This piece joins motor, belt drive and cylinder in an electric actuator and passes 3,600 N along the screw's axis, both ways, to a rear cover. Measured from that axis and the cover's seam: the cylinder's flange seats 80 mm ahead, with a 66 mm spigot 9.5 long, four M8 threads straight up, down and across on an 84 mm circle and a 6 mm dowel on it at 45 degrees; the motor plate seats 54 mm ahead, centred 190.3 mm up, with M6 screws at ±51 across and ±17 up, and its 41.8 mm boss slides 9 mm down and 2 up. The belt is 88 mm across at the screw. The cover, 120 × 293 and reaching 62 below the axis, has M10 screws at ±51 across, −53, 44 and 222 up, and 6 mm dowels at (−51, 70) and (51, 150). Air leaves through a 12 × 3 mm filter disc. Yearly need: 300.

Two shafts must stay parallel over 190 mm, so I mill the case from a 6061 billet and cut both front faces and the spigot bore in one set-up. At 300 a year a casting die wouldn't pay.

The front is stepped, 80 mm deep at the screw and 54 at the motor, and the pocket follows it. That leaves a 16 mm floor under the cylinder's screws and 10 mm behind the motor plate. Three of the four screws sit 8 mm inside the pocket's wall, so the floor has little span to bend over there.

Round the large pulley the pocket has a radius of 50 mm, 6 mm clear of the belt. Above that it narrows to 83 mm to pass between the cover screws, with 4.3 mm of metal beside the two middle M10 threads. The motor's window is a slot 42 mm wide and 53 long, which guides the boss over its 11 mm of travel. A 5 mm hole, 95 mm up, lets air out, with a seat for the filter on the inside.

The part in build123d (millimetres):

```python
"""Belt case."""

import math
from build123d import *

AXIS_Z = 62
CENTRES = 190.3  # screw to motor, as a 565-5M belt sets it
LEAD_IN = 0.5
PITCH = {4: 0.7, 5: 0.8, 6: 1, 8: 1.25, 10: 1.5, 16: 2}  # ISO 261 coarse
TAP_DRILL = {4: 3.3, 5: 4.2, 6: 5, 8: 6.8, 10: 8.5}
CLEAR = {5: 5.5, 6: 6.6, 8: 9, 10: 11}  # ISO 273 medium
DRILL_PAST = 3  # pitches of plain hole under a blind thread
DOWEL_D = 6
DOWEL_IN = 10
DOWEL_SLIP_D, DOWEL_SLIP_L = 6.1, 6.5
CASE_W, CASE_H, CASE_D = 120, 293, 80
CASE_TOP_D, STEP_Y = 54, 132
POCKET_R, POCKET_W, POCKET_TOP, POCKET_CORNER = 50, 83, 219, 12
POCKET_D, WELL_D, WELL_TOP = 44, 64, 120
WINDOW_W, TENSION, TAKE_UP = 42, 9, 2  # the motor slides down by TENSION to take the belt, and up by TAKE_UP as it wears
EDGE_X, EDGE_IN, WAIST_Y = 51, 9, 44
COVER_SCREWS = [(s * EDGE_X, y) for y in (EDGE_IN - AXIS_Z, WAIST_Y, CASE_H - AXIS_Z - EDGE_IN) for s in (-1, 1)]
COVER_DOWELS = [(-EDGE_X, 70), (EDGE_X, 150)]
COVER_THREAD = 18
BREATHER_Y, BREATHER_D = 95, 5  # passes the 240 cm3 of air that a stroke displaces
FILTER_T = 3
FILTER_SEAT_D = 12.2
PLATE_SCREWS = [(s * EDGE_X, t * 17) for s in (-1, 1) for t in (-1, 1)]
PLATE_THREAD = 13
SPIGOT_D = 66
HOUSING_PCD = 84
DOWEL_ANGLE = 45
DOWN = (Align.CENTER, Align.CENTER, Align.MAX)


def ring_of(pcd, count, start=0):
    turns = [math.radians(start + 360 * k / count) for k in range(count)]
    return [(pcd / 2 * math.cos(t), pcd / 2 * math.sin(t)) for t in turns]


HOUSING_SCREWS = ring_of(HOUSING_PCD, 4)
HOUSING_DOWEL = ring_of(HOUSING_PCD, 1, DOWEL_ANGLE)


def facing(points, z, way=1):
    """Planes at the points of the face at z, which looks along way."""
    return [Plane((x, y, z), z_dir=(0, 0, way)) for x, y in points]


def drill(planes, d, depth, mouth=0):
    """Holes that go into the planes, with a 45 degree lead-in of mouth."""
    with BuildPart(mode=Mode.PRIVATE) as tool:
        with Locations(*planes):
            Cylinder(d / 2, depth, align=DOWN)
            if mouth:
                Cone(d / 2, d / 2 + mouth, mouth, align=DOWN)
    add(tool.part, mode=Mode.SUBTRACT)


def tap(planes, d, depth):
    """Blind threads, with the tap drill's hole under them."""
    drill(planes, d, depth)
    drill(planes, TAP_DRILL[d], depth + DRILL_PAST * PITCH[d])


def pocket_outline(top):
    """Round about the large pulley, then narrow enough to pass between the cover screws."""
    waist = (POCKET_W / 2, WAIST_Y)
    lean = math.atan2(waist[1], waist[0]) - math.acos(POCKET_R / math.hypot(*waist))
    touch = (POCKET_R * math.cos(lean), POCKET_R * math.sin(lean))
    with BuildSketch(mode=Mode.PRIVATE) as s:
        with BuildLine():
            ThreePointArc((-touch[0], touch[1]), (0, -POCKET_R), touch)
            Polyline(touch, waist, (waist[0], top), (-waist[0], top), (-waist[0], waist[1]), (-touch[0], touch[1]))
        make_face()
        fillet(s.vertices().group_by(Axis.Y)[-1], POCKET_CORNER)
    return s.sketch


foot = (Align.CENTER, Align.MIN, Align.MIN)
with BuildPart() as p:
    with Locations((0, -AXIS_Z)):
        Box(CASE_W, CASE_H, CASE_TOP_D, align=foot)
        Box(CASE_W, AXIS_Z + STEP_Y, CASE_D, align=foot)
    extrude(pocket_outline(POCKET_TOP), POCKET_D, dir=(0, 0, 1), mode=Mode.SUBTRACT)
    extrude(pocket_outline(WELL_TOP), WELL_D, dir=(0, 0, 1), mode=Mode.SUBTRACT)
    with BuildSketch():
        with Locations((0, CENTRES + (TAKE_UP - TENSION) / 2)):
            SlotCenterToCenter(TENSION + TAKE_UP, WINDOW_W, rotation=90)
    extrude(amount=CASE_TOP_D, mode=Mode.SUBTRACT)
    floor = CASE_D - WELL_D
    drill(facing([(0, 0)], CASE_D), SPIGOT_D, floor, LEAD_IN)
    drill(facing(HOUSING_SCREWS, CASE_D), CLEAR[8], floor)
    drill(facing(HOUSING_DOWEL, CASE_D), DOWEL_SLIP_D, DOWEL_SLIP_L)
    drill(facing([(0, BREATHER_Y)], CASE_D), BREATHER_D, floor)
    drill(facing([(0, BREATHER_Y)], WELL_D, -1), FILTER_SEAT_D, FILTER_T)
    tap(facing([(x, y + CENTRES) for x, y in PLATE_SCREWS], CASE_TOP_D), 6, PLATE_THREAD)
    tap(facing(COVER_SCREWS, 0, -1), 10, COVER_THREAD)
    drill(facing(COVER_DOWELS, 0, -1), DOWEL_D, DOWEL_IN)

result = p.part
```
